- Cross wall inside a welded steel robot hull. It ties the sides together and props the deck, on which a person may stand (1,000 N).
- Datum: x from the hull's middle, z from the ground, mm.
- Floor at z 116, sides at x ±257 up to z 341, inside bend between them 3 mm radius. Above z 341 the sides lean out to form the fenders.
- A top frame lies on the sides, underside z 407, with an opening to x ±250. The deck's underside is at z 441.
- A battery tray ends against the front face: x ±111, z 212 to 240.
- Two battery leads pass at x 136 to 156, z 230 to 248.
- Eight leads, up to 10 mm thick, pass at x −32 to 59, z 358 to 397. Seven of them come down with the deck.
- A nut under the deck, 11 mm across, sits at x −92, 19 mm ahead of the wall's rear face, and its screw reaches down to z 435.
- A 0.7 kg converter hangs on the rear face, M4 screws at x 145 and 225, z 295 and 375.
- 100 a year.

The wall has to meet floor, sides and deck at once, so I cut it from 2 mm S235, which welds to the hull. It is 0.15 mm short of each side up to z 341, where the weld ends, and its ends stand free from there to z 407. Its lower corners are cut off by 8 mm to clear the bend. Above z 407 it narrows to a tongue 492 mm wide, which passes the opening with 4 mm to spare on each side. One fold at the top makes a 33 mm flange that bears under the deck.

The deck leads need a notch open at the top, so that they drop in with the deck: 120 mm wide, down to z 352. A second notch, 30 mm wide and 20 mm deep, clears the nut.

Five windows take out nearly 1 kg. The lower right one passes the battery leads. The upper right area stays whole for the converter's four press-in nuts, and a 53 mm band between the middle windows takes the tray's weld.

On a shaking robot a bare cut edge can chafe through a lead, and the battery leads pass only 4 mm from one. So the lower right window and the lead notch get push-on rubber edging for 2 mm sheet, at most 3 mm thick over the edge, which leaves the battery leads 1 mm clear. It has no steel core, so that it follows the notch's 10 mm corners, and is glued on after the hull is painted and before any lead is laid.

The model, in CadQuery:

```python
"""Bulkhead. Ties the sides together, props the deck and carries the converter. The deck's leads drop into one notch, and a nut under the deck into the other.
The robot's front is toward -y, and the wall's rear face lies at y = -12."""

import cadquery as cq

SIDES = (-1, 1)
CLINCH_HOLE = {4: 5.4, 5: 6.4, 6: 8.7}
SEAM = 0.15  # gap left for a weld
SHEET = 3
HULL_X = 260
FLOOR_Z = 113
RIM_Z = 407
FLOOR_TOP = FLOOR_Z + SHEET
OPENING = (250, -350, 385)  # half width, front and rear of the opening under the deck
BULKHEAD_Y, BULKHEAD_T, BULKHEAD_FLANGE = -12, 2, 33
BULKHEAD_WINDOWS = [(-180, 196, 100, 112), (180, 196, 100, 112), (-180, 330, 100, 110), (0, 165, 200, 64), (0, 290, 200, 80)]  # middle and size; the second one passes the battery leads, and gets rubber edging
CABLE_NOTCH = (20, 352, 120)  # middle, floor and width; gets rubber edging
DECK_Z = 445
DECK_T = 4
DECK_UNDER = DECK_Z - DECK_T
FITTING_R = 28
FITTING_LEG = 22
VALVE_HALF = 42
VALVE_X = -FITTING_R - FITTING_LEG - VALVE_HALF
EAR = 10  # each electrical unit has a foot that stands out by this much at both ends
UNITS = {  # the robot's electrical units: middles, size, rows of screws, sockets on top; only the converter's size and rows are used here
    "Computer": ([(-58, 187)], (170, 130, 58), (-45, 45), [(70, -54), (40, -54), (70, 54), (-60, 54), (45, 54), (20, 54), (-5, 54), (-30, 54)]),
    "Drive controller": ([(-48, 66)], (190, 100, 42), (-35, 35), [(85, 39), (85, -39), (30, 39), (-85, 39), (62, 39), (-85, -39), (55, -39)]),
    "Precharge unit": ([(110, 50)], (70, 50, 30), (0,), [(24, 14), (-24, 14), (0, -14), (-24, -14)]),
    "Contactor": ([(110, 168), (110, 112)], (56, 48, 66), (0,), [(19, 15), (19, -1), (-19, -15), (-19, 1), (0, -15), (0, 15)]),
    "Stop receiver": ([(98, 224)], (90, 50, 36), (0,), [(34, 14), (-34, 14), (-34, -14), (34, -14), (-12, 14)]),
    "Inertial unit": ([(105, 276)], (46, 40, 24), (0,), [(-10, 0)]),
    "Fuse box": ([(88, 330)], (112, 60, 40), (0,), [(x, y) for y in (-20, 20) for x in (-44, -22, 0, 22, 44)]),
    "Converter": ([], (70, 130, 45), (-40, 40), [(0, 48), (-20, 24)]),
}
CONVERTER_AT = (185, 335)  # on the back of the bulkhead


def both_sides(half):
    return [*half, *((-p[0], *p[1:]) for p in reversed(half))]


def wall_y(y):
    """Looks toward -y, with x and z as its own two axes."""
    return cq.Workplane("XZ", origin=(0, y, 0))


def unit_screws(name):
    _, size, rows, _ = UNITS[name]
    return [(s * (size[0] + EAR) / 2, y) for s in SIDES for y in rows]


CONVERTER_SCREWS = [(CONVERTER_AT[0] + dx, CONVERTER_AT[1] + dz) for dx, dz in unit_screws("Converter")]

x, tongue, top, y = HULL_X - SHEET - SEAM, OPENING[0] - 4, DECK_UNDER, BULKHEAD_Y
bend = 2 * BULKHEAD_T  # outer radius

half = [(x - 8, FLOOR_TOP), (x, FLOOR_TOP + 8), (x, RIM_Z)]
wall = wall_y(y).polyline(both_sides(half)).close().extrude(BULKHEAD_T)

# tongue between the rims, bent forward into the flange under the deck
flange = (
    cq.Workplane("YZ")
    .moveTo(y, RIM_Z)
    .lineTo(y, top - bend)
    .tangentArcPoint((y - bend, top), relative=False)
    .lineTo(y - BULKHEAD_FLANGE, top)
    .lineTo(y - BULKHEAD_FLANGE, top - BULKHEAD_T)
    .lineTo(y - bend, top - BULKHEAD_T)
    .tangentArcPoint((y - BULKHEAD_T, top - bend), relative=False)
    .lineTo(y - BULKHEAD_T, RIM_Z)
    .close()
    .extrude(tongue, both=True)
)
bulkhead = wall.union(flange)

for middle, floor, wide in (CABLE_NOTCH, (VALVE_X, top - 20, 30)):
    notch = wall_y(y).center(middle, top).rect(wide, 2 * (top - floor)).extrude(BULKHEAD_FLANGE)
    bulkhead = bulkhead.cut(notch.edges("|Y").fillet(10))

for *middle, wide, high in BULKHEAD_WINDOWS:
    window = wall_y(y).center(*middle).rect(wide, high).extrude(BULKHEAD_FLANGE)
    bulkhead = bulkhead.cut(window.edges("|Y").fillet(20))

bulkhead = bulkhead.cut(wall_y(y).pushPoints(CONVERTER_SCREWS).circle(CLINCH_HOLE[4] / 2).extrude(BULKHEAD_T))

result = bulkhead
```
